Three gears on the side of a robot's wrist run in oil, and this part closes their room. On the joint face, from the first gear's axis, the tooth tips measure 185 mm across at 0, 200 at 187.5 and 65 at 315 mm. The gears stand up to 38 mm high, and a screw head on the middle one reaches 50.5. The face's outline wraps a circle of 152 mm radius at 0 and one of 118 mm at 335; twelve M6 x 45 screws, 8 mm inside it, must also pass a 20 mm plate and hold in the wrist behind. Oil is filled and drained through M16 x 1.5 plugs. Weight counts, as it hangs at the arm's end. A year takes 40.

A light, oil-tight dish of this size in 40 pieces a year suits sand-cast aluminium. The walls are about 7 mm, which the foundry can fill, and they taper inward so that the pattern draws.

The depth is 66 mm: the inside of the roof lies at 59, which clears the screw head by 8.5 mm. At the joint the cover follows the given outline. Each screw has a boss inside, 28 mm across at the joint and 30 at the top of the gears, and beside the large middle gear that still leaves 10 mm to the teeth.

The heads sit in scallops on a 12 mm lip, not on the roof. An M6 x 45 then passes lip and plate and has 13 mm of thread in the wrist. Straight sides on the scallops and screw bosses, some 40 to 50 mm high, would tear the sand, so scallops and bosses all widen toward the roof by 1.5 degrees a side.

Two plug holes, 84 mm either side of the centre line, lie in bosses that thicken the roof to 13 mm for their thread. With the cover upright, the upper one fills. The lower one would then leave some 50 mm of oil beneath it, so for draining the wrist is rolled until the cover looks almost straight down, with one hole lowest and the other letting in air. The bosses stand 6 mm into the room, so even then a shallow pool stays round them. Three shallow rounds mark the gears on the roof; they are 2 mm deep and leave 5 mm, which the foundry can still fill. The lip is faced, and the screw and plug holes are drilled.

The part in build123d (millimetres):

```python
"""Bend cover."""

import math
from build123d import *

CLEARANCE = {3: 3.4, 4: 4.5, 5: 5.5, 6: 6.6, 8: 9, 10: 11, 12: 13.5, 16: 17.5, 24: 25}
OIL_PLUG = 16
MODULE = 2.5
PINION = 24
IDLER = 78
WHEEL = 72
IDLER_AT = MODULE * (WHEEL + IDLER) / 2
PINION_AT = IDLER_AT + MODULE * (IDLER + PINION) / 2
WRIST_CASE = [(0, 0, 152), (335, 0, 118)]
ROLL_COVER_DEPTH = 62
BEND_COVER_DEPTH = 66
COVER_WALL = 7
COVER_LIP = 12
DRAFT = 1.5  # degrees a side, on scallops and bosses
ROLL_COVER_PLUGS, BEND_COVER_PLUGS = [(176, -90), (300, 108)], [(250, -84), (250, 84)]
ADD, CUT = Mode.ADD, Mode.SUBTRACT
UPRIGHT = (Align.CENTER, Align.CENTER, Align.MIN)


def polar(radius, angle):
    return radius * math.cos(math.radians(angle)), radius * math.sin(math.radians(angle))


def outline(corners):
    """A face through corners (x, y) or (x, y, radius)."""
    points, ends = [Vector(c[0], c[1]) for c in corners], []
    for k, (corner, p) in enumerate(zip(corners, points)):
        if len(corner) < 3 or not corner[2]:
            ends.append((p, None, p))
            continue
        a, b = (points[k - 1] - p).normalized(), (points[(k + 1) % len(points)] - p).normalized()
        half = math.radians(a.get_angle(b)) / 2
        back = corner[2] / math.tan(half)
        ends.append((p + a * back, p + (a + b).normalized() * (corner[2] / math.sin(half) - corner[2]), p + b * back))
    edges = []
    for (start, middle, end), following in zip(ends, ends[1:] + ends[:1]):
        edges += [Edge.make_three_point_arc(start, middle, end)] if middle is not None else []
        edges += [Edge.make_line(end, following[0])] if (following[0] - end).length > 1e-6 else []
    return Face(Wire(edges))


def hull(circles, grow=0):
    """The face that a belt round circles (x, y, radius), taken anticlockwise, encloses."""
    pairs = list(zip(circles, circles[1:] + circles[:1]))
    ways = [math.degrees(math.atan2(b[1] - a[1], b[0] - a[0]) - math.acos((a[2] - b[2]) / math.dist(a[:2], b[:2]))) for a, b in pairs]
    on = lambda c, angle: Vector(c[0], c[1]) + Vector(polar(c[2] + grow, angle))
    edges = []
    for k, (a, b) in enumerate(pairs):
        sweep = (ways[k] - ways[k - 1]) % 360
        edges += [Edge.make_three_point_arc(on(a, ways[k - 1]), on(a, ways[k - 1] + sweep / 2), on(a, ways[k])), Edge.make_line(on(a, ways[k]), on(b, ways[k]))]
    return Face(Wire(edges))


def disc(plane, d, z0, z1, mode=ADD, at=((0, 0),)):
    with Locations(plane.offset(z0)), Locations(*at):
        Cylinder(d / 2, z1 - z0, align=UPRIGHT, mode=mode)


def drafted(plane, d, z0, z1, mode=ADD, at=((0, 0),)):
    """A disc, d across at z0, that widens toward z1 so that the pattern draws."""
    with Locations(plane.offset(z0)), Locations(*at):
        Cone(d / 2, d / 2 + (z1 - z0) * math.tan(math.radians(DRAFT)), z1 - z0, align=UPRIGHT, mode=mode)


def turned(plane, profile, mode=ADD):
    """Revolves a profile of (radius, height) or (radius, height, fillet) about the plane's normal."""
    upright = Plane(plane.origin, x_dir=plane.x_dir, z_dir=-plane.y_dir)
    revolve(upright * outline(profile), Axis(plane.origin, plane.z_dir), mode=mode)


def blend(plane, sections, mode=ADD, ruled=False):
    """Lofts through (height, face) above plane."""
    loft([plane.offset(z) * face for z, face in sections], ruled=ruled, mode=mode)


def holes(plane, at, d, depth):
    disc(plane, d, -depth, 0, CUT, at)


def through(plane, at, thread, depth):
    holes(plane, at, CLEARANCE[thread], depth)


def oil_ports(planes, wall):
    for plane in planes:
        disc(plane, OIL_PLUG, -wall - 3, 2, CUT)


ROLL_COVER_PORTS, BEND_COVER_PORTS = ([Plane((*p, depth)) for p in at] for at, depth in ((ROLL_COVER_PLUGS, ROLL_COVER_DEPTH), (BEND_COVER_PLUGS, BEND_COVER_DEPTH)))


def rim_bolts(case, count):
    rim = hull(case, -8).outer_wire()
    return [(round(p.X, 1), round(p.Y, 1)) for p in (rim.position_at((k + 0.5) / count) for k in range(count))]


WRIST_COVER_BOLTS = rim_bolts(WRIST_CASE, 12)


def cover_shell(case, bolts, depth, bevel, stock, ports=()):
    """A dished cover on z = 0, with a scallop and a boss at each screw, and a boss behind each oil plug."""
    blend(Plane.XY, [(0, hull(case)), (depth - bevel, hull(case, -3)), (depth, hull(case, -3 - bevel))], ruled=True)
    blend(Plane.XY, [(0, hull(case, -COVER_WALL - 1)), (depth - bevel - 3, hull(case, -COVER_WALL - 3)), (depth - COVER_WALL, hull(case, -6 - bevel))], CUT, ruled=True)
    with BuildPart(mode=Mode.PRIVATE) as bosses:
        drafted(Plane.XY, 28, 0, depth - 4, at=bolts)
        blend(Plane.XY, [(0, hull(case, -2)), (depth - bevel, hull(case, -5)), (depth - 2, hull(case, -4 - bevel))], Mode.INTERSECT, ruled=True)
    add(bosses.part)
    drafted(Plane.XY, 17, COVER_LIP, depth, CUT, bolts)
    for port in ports:
        drafted(port, 2 * OIL_PLUG, -13, -3)
    if stock:
        extrude(faces().sort_by(Axis.Z)[0], stock)
    else:
        through(Plane.XY.offset(COVER_LIP), bolts, 6, COVER_LIP)
        oil_ports(ports, 13)


stock = 0

with BuildPart() as cover:
    cover_shell(WRIST_CASE, WRIST_COVER_BOLTS, BEND_COVER_DEPTH, 24, stock, BEND_COVER_PORTS)
    for x, d in ((20, 170), (IDLER_AT, 115), (PINION_AT + 10, 95)):  # three shallow rounds over the gears
        turned(Plane((x, 0, BEND_COVER_DEPTH)), [(0, -2), (d / 2 - 3, -2), (d / 2, 0), (0, 0)], CUT)

result = cover.part
```
